- Softens both end stops of a hand-turned swivel.
- Datum: the swivel's axis and the upper face of its turning head. A fixed housing, 111 across, stands above.
- A fixed steel rib, 7.94 thick, stands out from the housing to a radius of 78, with a weld at its root. Its shoulder limits the height to 16 over the head.
- A caliper's nose limits the radius to 84.
- A steel dog, 12 thick, turns with the head. It spans radii 58 to 81, stands 17 over the head, and must stop 160° either way from the point opposite the rib.
- 200 N on the middle of a handle, 0.53 m from the axis, presses it with 1.5 kN.
- Some grease; 60 a year.

The dog's flat side should land on rubber over its full face, not on an edge. So the cushion is a wedge whose flanks stand 20° either side of the rib's middle line, set off by half the dog's thickness. Contact is then 23 × 15 = 345 mm², and 1.5 kN gives 4.4 MPa. That calls for hard rubber: NBR of 90 Shore A, which also stands grease.

It is cut by water jet from 15 mm sheet, so it needs no mould; a laser would char rubber this thick. A slot fits round the rib and leaves 5 of rubber outside its tip, at a radius of 83. The slot widens at the root to clear the weld. Glue holds it to the rib, and head and shoulder keep it from moving up or down.

The part in build123d (millimetres):

```python
"""Wrist cushion. The z axis is the swivel's, x runs out along the rib's middle line, and z = 0 is the cushion's underside, 1 over the turning head."""

from collections import namedtuple
from math import cos, radians, sin
from build123d import *

T8 = 7.94
WRIST_SWING = 160
WRIST_D = 111
WRIST_HEAD_H = 18
Dog = namedtuple("Dog", "t heel root tip key near far screw thread")
WRIST_DOG = Dog(12, 58, 74, 81, WRIST_HEAD_H - 1, 0.5, 17, 6, 12)
WRIST_CUSHION_R = 83
WRIST_CUSHION_T = 15
CUSHION_BACK, BEAD_ROOM = 5, 4  # rubber round the tip of the wrist's stop, and room for the weld at its root


def polar(radius, angle):
    return radius * cos(radians(angle)), radius * sin(radians(angle))


def stop_cushion(housing_d, radius, thickness, swing, dog, stop):
    """A wedge of rubber, 90 Shore A, round the outline of a steel stop; the dog lies flat on either flank, swing degrees from -x."""
    apex = dog.t / 2 / sin(radians(swing))
    with BuildPart() as cushion:
        with BuildSketch():
            with Locations((apex, 0)):
                Polygon((0, 0), polar(2 * radius, swing - 180), polar(2 * radius, 180 - swing), align=None)
            Circle(radius, mode=Mode.INTERSECT)
            Circle(housing_d / 2 + 1, mode=Mode.SUBTRACT)
            add(stop, mode=Mode.SUBTRACT)
        extrude(amount=thickness)
    return cushion.part


# Shut in by the turning head, the rib's shoulder and the caliper's nose
with BuildSketch() as stop:
    Rectangle(2 * (WRIST_CUSHION_R - CUSHION_BACK), T8)
    with Locations((WRIST_D / 2, 0)):
        Circle(T8 / 2 + BEAD_ROOM)

result = stop_cushion(WRIST_D, WRIST_CUSHION_R, WRIST_CUSHION_T, WRIST_SWING, WRIST_DOG, stop.sketch)
```
